Three rollers per pump, 60,000 a year, squeeze a soft tube against a round race of radius 14 and are themselves driven by friction from a 2.3 mm steel shaft at its centre. The gap left for the tube should be 1.5. Each turns at about 450 rpm on a loose pin, 3.6 across at its root, between two discs 15.2 apart, and carries up to 45 N. With the front disc as datum, the tube's centre lies 6.4 behind it and the flattened tube is 7.3 wide; fixed tracks touch the roller before and behind the tube. The shaft is pushed in from the rear by hand, and must spread the three rollers as it enters.

The diameter follows from the race: 14 - 1.5 - 1.15 = 11.35 mm at the tube. Acetal runs on the pin without oil and keeps its size when wet.

A solid roller would sink and go out of round as it cools. So it is hollow: a 1.4 mm tyre, a 6 mm sleeve, six 0.9 mm spokes and a web at mid-length. The spokes keep the tyre round under the tube's push.

The mould parts at a crown 10.1 mm from the front end, just behind the tube's path, so the split line doesn't rub the tube. The tread falls away from there by 0.5 degrees toward the front. The gate sits in a 0.6 mm dimple, below the face that rubs on the disc.

The rear end has a 15 degree lead-in, 1.3 mm long, which lets the shaft wedge the rollers apart. Length is 14.8 mm, for 0.2 mm of play at each end, and the bore is 4.0 mm.

The model, in CadQuery:

```python
"""Roller. z = 0 is the front end, 0.2 behind the front disc, and z runs to the rear.

The names that end in _Z count the other way, forward from the panel that the pump head sits on.
"""

from math import radians, tan
import cadquery as cq

DRAFT = 0.5
LEAN = tan(radians(DRAFT))
SHAFT_D = 2.3
RACE_R = 14
TUBE_Z = 11.8
FACE_Z = 21
FLOOR_T, FACE_T = 1.4, 1.4  # behind and before the rotor
CHANNEL = [(2, 3.9), (7, 3)]  # y and half width: 7.8 for the flattened tube of 7.3, and 6 where it opens again
CROWN_Z = TUBE_Z - CHANNEL[0][1]
GAP = 1.5  # roller to race; 1.58 to 1.65 under 45 N from the tube, against two walls of 1
TRACK_R = RACE_R - GAP
ROLLER_D = TRACK_R - SHAFT_D / 2  # at the tube; the tread has draft, and the roller leans by as much to lie flat on the shaft
CROWN_D = ROLLER_D + 2 * (TUBE_Z - CROWN_Z) * LEAN
DISC_T = 1.4
CAP_T = 1.2
PLAY = 0.2
PIN_D = 3.6
CARRIER_Z, CAP_Z = FLOOR_T + PLAY + DISC_T, FACE_Z - FACE_T - PLAY - CAP_T
ROLLER_Z, ROLLER_L = CARRIER_Z + PLAY, CAP_Z - CARRIER_Z - 2 * PLAY
TYRE_T, SPOKES, SPOKE_T = 1.4, 6, 0.9
ROLLER_CHAMFER, LEAD_L, LEAD_R, SLEEVE_D, WEB_T, DIMPLE_D, DIMPLE_DEEP = 0.4, 1.3, 0.35, 6, 1.4, 1.8, 0.6
DIMPLE_X = (SLEEVE_D + ROLLER_D - 2 * TYRE_T) / 4

r, crown, lead = ROLLER_D / 2, ROLLER_Z + ROLLER_L - CROWN_Z, ROLLER_L - ROLLER_CHAMFER
front, rear = CROWN_D / 2 - (crown - ROLLER_CHAMFER) * LEAN, CROWN_D / 2 - 2 * (lead - LEAD_L - crown) * LEAN

# a lead-in of 15 degrees lets the shaft spread the rollers
profile = [
    (0, 0),
    (front - ROLLER_CHAMFER, 0),
    (front, ROLLER_CHAMFER),
    (CROWN_D / 2, crown),
    (rear, lead - LEAD_L),
    (rear - LEAD_R, lead),
    (rear - LEAD_R - ROLLER_CHAMFER, ROLLER_L),
    (0, ROLLER_L),
]

# spokes keep the tyre round
spaces = (
    cq.Sketch()
    .circle(r - TYRE_T)
    .circle(SLEEVE_D / 2, mode="s")
    .parray(DIMPLE_X, 0, 360, SPOKES)
    .rect(2 * TYRE_T, SPOKE_T, mode="s")
    .reset()
)
pockets = cq.Workplane("XY").placeSketch(spaces).extrude((ROLLER_L - WEB_T) / 2, taper=DRAFT)

roller = (
    cq.Workplane("XZ")
    .polyline(profile)
    .close()
    .revolve(360, (0, 0, 0), (0, 1, 0))
    .cut(pockets)
    .cut(pockets.mirror("XY", (0, 0, ROLLER_L / 2)))
    .faces(">Z")
    .workplane(origin=(0, 0, ROLLER_L))
    .moveTo(DIMPLE_X, 0)
    .hole(DIMPLE_D, DIMPLE_DEEP)  # sinks the gate under the thrust face
    .moveTo(0, 0)
    .hole(PIN_D + 2 * PLAY)
)

result = roller
```
